A robot gripper has to come back to the same centre each time it is bolted to its tool flange. Flange and gripper plate each have a 100 mm H8 recess, 6 mm deep in the flange and 4 mm deep in the plate, and this piece locates one in the other. A rotary union's flange, 86 mm across, sits in the middle and must stay free. Six M10 screws clamp the two faces together and carry the load by friction, so the piece must never hold the faces apart. It is handled at gripper changes in a dusty hall. Yearly need: 100.

Only location is asked, so a plain ring does it. It is turned and parted from thick-walled C45 tube, which wastes less than solid bar, and blackened against rust.

The outside is 99.92 mm, toleranced +0/-0.05, which slides into both 100 mm recesses with 0.08 to 0.18 mm of play and comes out again by hand. The two recesses add up to 10 mm, and to 9.8 at the least with ±0.1 on each depth; the ring is 9.8 high, toleranced +0/-0.2, so it never holds the faces apart. The bore is 88 mm and clears the union's flange by 1 mm all round, leaving a wall of 6 mm. All four edges have a 0.5 mm chamfer, so the ring starts easily and fits either way up.

CAD program (CadQuery, mm):

```python
"""Centring ring."""

import cadquery as cq

LEAD_IN = 0.5
PILOT_FIT = 0.08
MOUNT_PILOT = 100
FLANGE_RECESS, PLATE_RECESS, RING_BORE = 6, 4, 88

RING_H = FLANGE_RECESS + PLATE_RECESS - 0.2

ring = (
    cq.Workplane("XY")
    .circle((MOUNT_PILOT - PILOT_FIT) / 2)
    .circle(RING_BORE / 2)
    .extrude(RING_H)
    .edges("%CIRCLE")
    .chamfer(LEAD_IN)
)

result = ring
```
